Design the mount by which an action camera of up to 0.2 kg hangs under the nose of an underwater scooter. The camera brings two 3 mm prongs on a 6.2 mm pitch with a 7.5 mm end radius, and an M5 thumbscrew that enters from the right. Its nut, 8 mm across flats and 4.7 mm thick, belongs on the left.

The pivot lies 17.7 mm below a flat seat in the scooter's wing. That seat is the floor of a pocket 16 mm wide and 20.4 mm long. Two 6.6 mm recesses, 11 mm apart fore and aft, go 3.6 mm further up, and 2.9 × 9.5 mm tapping screws come down into them from above, through the 2.1 mm of wing that remains over each. Users overtighten the thumbscrew, and the mount sees sea water, sun and knocks. Plan for 10,000 a year.

Overtightening and knocks decide the material: polycarbonate, which is tough enough for thin prongs. It must be a UV-stabilised grade, since the plain one turns brittle in the sun. I mould it with the halves parting through the prongs fore and aft, so both slots are formed without a slide.

Three prongs take the camera's two. At the parting plane the slots are 3.2 mm wide, and they open slightly toward the edges with the draft. They end 12.5 mm above the pivot with rounded corners, which leaves 5 mm over the camera's prongs.

The nut sits in a hexagonal pocket, 8.08 mm across flats and 4.7 mm deep, in a 12 mm boss on the left. The boss stands out 3.2 mm, so 1.6 mm of plastic remains under the nut; the thumbscrew draws the nut onto that floor. The base fills the wing's pocket with 0.2 mm a side. Two 6.3 mm bosses enter the recesses and lengthen the pilot holes to 8.1 mm.

CAD program (build123d, mm):

```python
"""Camera fork. Its origin is the pivot, 17.7 below the wing's seat; x points right as seen from the front, y rearward and z up."""

from math import radians, tan
from build123d import *

SMALL = dict(pilot=2.3, clear=3.2, boss=6.4, well=6.2)  # 2.9
PIN_DRAFT = 0.6
MOUNT_Z = 127.5
MOUNT_SEAT_Z = 145.2
PRONG_T, PRONG_PITCH, PRONG_R, SLOT_TOP_Z = 3, 6.2, 7.5, 140
MOUNT_BASE, MOUNT_SCREW_PITCH, MOUNT_BOSS_H = (15.6, 20), 11, 3.5
NUT_BOSS, NUT_H = 3.2, 4.7


def slope(degrees):
    return tan(radians(degrees))


class Post(BasePartObject):
    """A drafted boss or core pin along z: d at its tip, growing toward its root."""

    def __init__(self, d, tip, root, draft=PIN_DRAFT, mode=Mode.ADD):
        length = abs(root - tip)
        plane = Plane((0, 0, tip), x_dir=(0.6, 0.8, 0), z_dir=(0, 0, root - tip))
        super().__init__(Solid.make_cone(d / 2, d / 2 + length * slope(draft), length, plane) if draft else Solid.make_cylinder(d / 2, length, plane), mode=mode)


half, base = MOUNT_BASE[0] / 2, MOUNT_SEAT_Z - MOUNT_Z
slot = SLOT_TOP_Z - MOUNT_Z
with BuildPart() as fork:
    with BuildSketch(Plane.YZ):
        with BuildLine():
            Polyline((PRONG_R, 0), (PRONG_R, slot - 1), (MOUNT_BASE[1] / 2, slot + 2), (MOUNT_BASE[1] / 2, base), (-MOUNT_BASE[1] / 2, base), (-MOUNT_BASE[1] / 2, slot + 2), (-PRONG_R, slot - 1), (-PRONG_R, 0))
            ThreePointArc((-PRONG_R, 0), (0, -PRONG_R), (PRONG_R, 0))
        make_face()
    extrude(amount=half, both=True)
    with BuildSketch(Plane.XZ):  # drafted both ways from the parting
        Rectangle(2 * half, 60)
        with Locations((0, slot - 25)), GridLocations(PRONG_PITCH, 0, 2, 1):
            RectangleRounded(PRONG_PITCH - PRONG_T, 50, 1.2, mode=Mode.SUBTRACT)
    extrude(amount=MOUNT_BASE[1] / 2 + 1, both=True, taper=0.55, mode=Mode.INTERSECT)
    with Locations(Rot(0, -90, 0)):
        Post(12, half + NUT_BOSS, half - 1)
    with BuildSketch(Plane.YZ.offset(-half - NUT_BOSS)):  # the M5 nut is bonded in this pocket, and the thumbscrew draws it onto the floor
        RegularPolygon(4.04, 6, major_radius=False)
    extrude(amount=NUT_H, mode=Mode.SUBTRACT)
    Cylinder(2.65, 30, rotation=(0, 90, 0), mode=Mode.SUBTRACT)
    with GridLocations(0, MOUNT_SCREW_PITCH, 1, 2):
        Post(SMALL["boss"] - 0.1, base + MOUNT_BOSS_H, base - 1)
        Post(SMALL["pilot"] - 0.1, base - 4.6, base + MOUNT_BOSS_H + 1, 0.5, mode=Mode.SUBTRACT)

result = fork.part
```
